Two toothed belts run in the gap between a pair of upright plates, and at one end fingers can still get in. Close that end.

Measure across from the rear face of the front plate and up from the base. The back plate runs from 39.8 to 51.8 across, and its end face is free. The front plate carries on 24 mm past that end, so it offers no end face on that side. A fixed bed closes the top at 111. Inside, a turning pulley hub comes within 1 mm of the back plate's end face. Assume somebody pushes on the cover with 50 N. It has to come off for belt changes. Indoors, 60 a year.

With a pulley 1 mm behind it, the cover has to be flat and stay flat. It is a plain laser-cut piece of 304, 51.3 x 109 and 1.5 thick, lying on the back plate's end face.

Only that plate offers it an end face, so the cover reaches 39.3 mm across the gap as a cantilever. A 50 N push at its free edge bends it about 0.17 mm (50 x 39.3³ / (3 x 193,000 x 30.7)), and the pulley stays clear.

It ends 0.5 mm from the front plate and 1 mm from base and bed. Those gaps are too small for a finger, yet the cover drops in without fitting. Two M4 button screws, 50 apart, go into the middle of the 12 mm edge and are all that holds it, so it comes off quickly. Corners are rounded to 2 mm.

The model, in OpenSCAD:

```openscad
// Belt end cover.
// Y runs across and Z up, but not from the brief's datum: the front plate's rear face lies at y = 6.2, the top of the base at z = -125.

$fn = 96;

CLEARANCE = 4.5;  // M4, ISO 273 medium
DECK_Z = 900;
TAPE_Z = 1040;

SHEET = 1.5;
SEAM = 0.5;
POCKET_HALF = 5.8;
TAPER_BASE_Z = [DECK_Z - TAPE_Z, DECK_Z - TAPE_Z + 15];
MAIN_PLATE_Y = [-POCKET_HALF, 12 - POCKET_HALF];
BED_Z = [-14, -6];
BACK_PLATE_X = [122, 271];
BACK_PLATE_Y = [46, 58];
WALL_BACK = BACK_PLATE_Y[1];
BELT_GUARD_Z = [TAPER_BASE_Z[1] + 1, BED_Z[0] - 1];
END_COVER_SCREWS = [for (z = [-85, -35]) [(BACK_PLATE_Y[0] + BACK_PLATE_Y[1]) / 2, z]];
CORNER_R = 2;
eps = 0.01;

// A rectangle between two pairs of sides, with rounded corners.
module rounded_rectangle(us, vs, r) {
    translate([us[0] + r, vs[0] + r])
        offset(r = r)
            square([us[1] - us[0] - 2 * r, vs[1] - vs[0] - 2 * r]);
}

module cover() {
    translate([BACK_PLATE_X[1], 0, 0])
        rotate([90, 0, 90])
            difference() {
                linear_extrude(height = SHEET)
                    rounded_rectangle([MAIN_PLATE_Y[1] + SEAM, WALL_BACK], BELT_GUARD_Z, CORNER_R);

                // Clearance holes for screws
                for (seat = END_COVER_SCREWS)
                    translate([seat[0], seat[1], -eps])
                        cylinder(d = CLEARANCE, h = SHEET + 2 * eps);
            }
}

cover();
```
